- Ties the two side plates of a quadcopter's cage together at the foot and holds the cage down on the base.
- Datum: the middle of the piece, its length running across the craft.
- The side plates are 2 mm thick with inner faces 20 mm apart. One M2 x 6 screw comes through each, on the axis.
- Two M2 screws come up from below, 2.5 mm each side of the middle, and reach 3 mm into the piece.
- It slides endways into a closed plastic channel, 4.4 mm square inside.
- Lifting the craft with its battery by the cage puts 1.24 N on two such pieces; crashes put on far more.
- The screws are undone often for repairs. 600 a year.

Four threads in so small a piece, undone often, call for metal. Aluminium 6061-T6 is light, and square bar needs only sawing, facing, chamfering, drilling and tapping.

The section is 4 mm square, which passes the channel with 0.4 mm to spare and leaves 1 mm of wall beside an M2 thread. Flat sides give the lower screws a square entry, and the bar cannot roll in its channel while they are started.

The length is 20 mm, the gap between the plates. Each end is threaded 4.6 mm deep for the 4 mm of screw that enters. The drilling stops at 5.3 mm, which leaves 1.2 mm of metal before the nearer cross hole. The cross threads run right through, so they are easy to tap and clear of chips. The end edges are chamfered 0.3 mm so that the bar slides in without catching.

CAD program (CadQuery, mm):

```python
"""Foot bar."""

import cadquery as cq

M2 = 2
M2_PITCH = 0.4
CAGE_W = 20
FOOT_SCREW_Y = 2.5  # each side of the bar's middle, along z here; so near it that the screws' holes in the base do not weaken the roots of the base's four arms
BAR = 4
END_THREAD = 4.6
END_DRILL = 5.3
EDGE_BREAK = 0.3


def make_foot_bar():
    """Lies along z between the side plates; the cross threads take the screws that hold the cage down."""
    bar = cq.Workplane("XY").box(BAR, BAR, CAGE_W).edges("#Z").chamfer(EDGE_BREAK)
    for end in (">Z", "<Z"):
        bar = bar.faces(end).workplane(origin=(0, 0, 0)).hole(M2, END_THREAD)
        bar = bar.faces(end).workplane(origin=(0, 0, 0)).hole(M2 - M2_PITCH, END_DRILL)
    return (
        bar.faces("<Y")
        .workplane(origin=(0, 0, 0))
        .pushPoints([(0, FOOT_SCREW_Y), (0, -FOOT_SCREW_Y)])
        .hole(M2)
    )


result = make_foot_bar()
```
